- Keeps two ball bearings apart in a small brushless motor and passes the propeller's pull from one to the other.
- The bearings are 4 x 9 x 4. Their outer rings are 6 inside, their inner rings 5.6 outside.
- Datum: top face of the lower bearing. The upper bearing's underside is 10.5 above it.
- Both sit in one straight 8.99 bore in an aluminium housing, with a lip above the upper outer ring. The lower bearing goes in last, from below, after this part.
- A 4 mm shaft turns inside at 7,500 rpm. It pulls up with 22 N, on the lower bearing's inner ring.
- The motor runs warm. 18,000 a year.

The pull enters at the lower inner ring and has to leave at the lip above the upper outer ring. So the spacer stands between the two outer rings and must touch nothing that turns.

That gives a plain sleeve, 10.5 mm long. Its 7.4 mm bore clears the 5.6 mm inner rings by 0.9 mm a side and still leaves a 0.72 mm wall on the outer rings. The outside is 8.84 mm, so it drops into the bore with 0.075 mm a side and needs no press. The stress is 22 N/18.4 mm² = 1.2 MPa, which is nothing.

I turn it from 6061 tube. The housing is aluminium too, so both lengthen alike as the motor warms. Only the two end faces matter: they must be square, or they would tilt the bearings, so it is faced to length on the lathe.

CAD program (build123d, mm):

```python
"""Bearing spacer."""

from build123d import *

LOWER_BEARING_Z = 1.2
UPPER_BEARING_Z = 15.7
BEARING_SPACER = [(3.7, 0), (4.42, 0), (4.42, UPPER_BEARING_Z - LOWER_BEARING_Z - 4), (3.7, UPPER_BEARING_Z - LOWER_BEARING_Z - 4)]


def outline(points, r=0.0, plane=Plane.XY):
    shape = Face(Wire.make_polygon([(*p, 0) for p in points]))
    if shape.normal_at().Z < 0:
        shape = Face(Wire.make_polygon([(*p, 0) for p in reversed(points)]))
    return plane * (shape.fillet_2d(r, shape.vertices()) if r else shape)


profile = BEARING_SPACER

with BuildPart() as piece:
    revolve(outline(profile, plane=Plane.XZ), Axis.Z)

result = piece.part
```
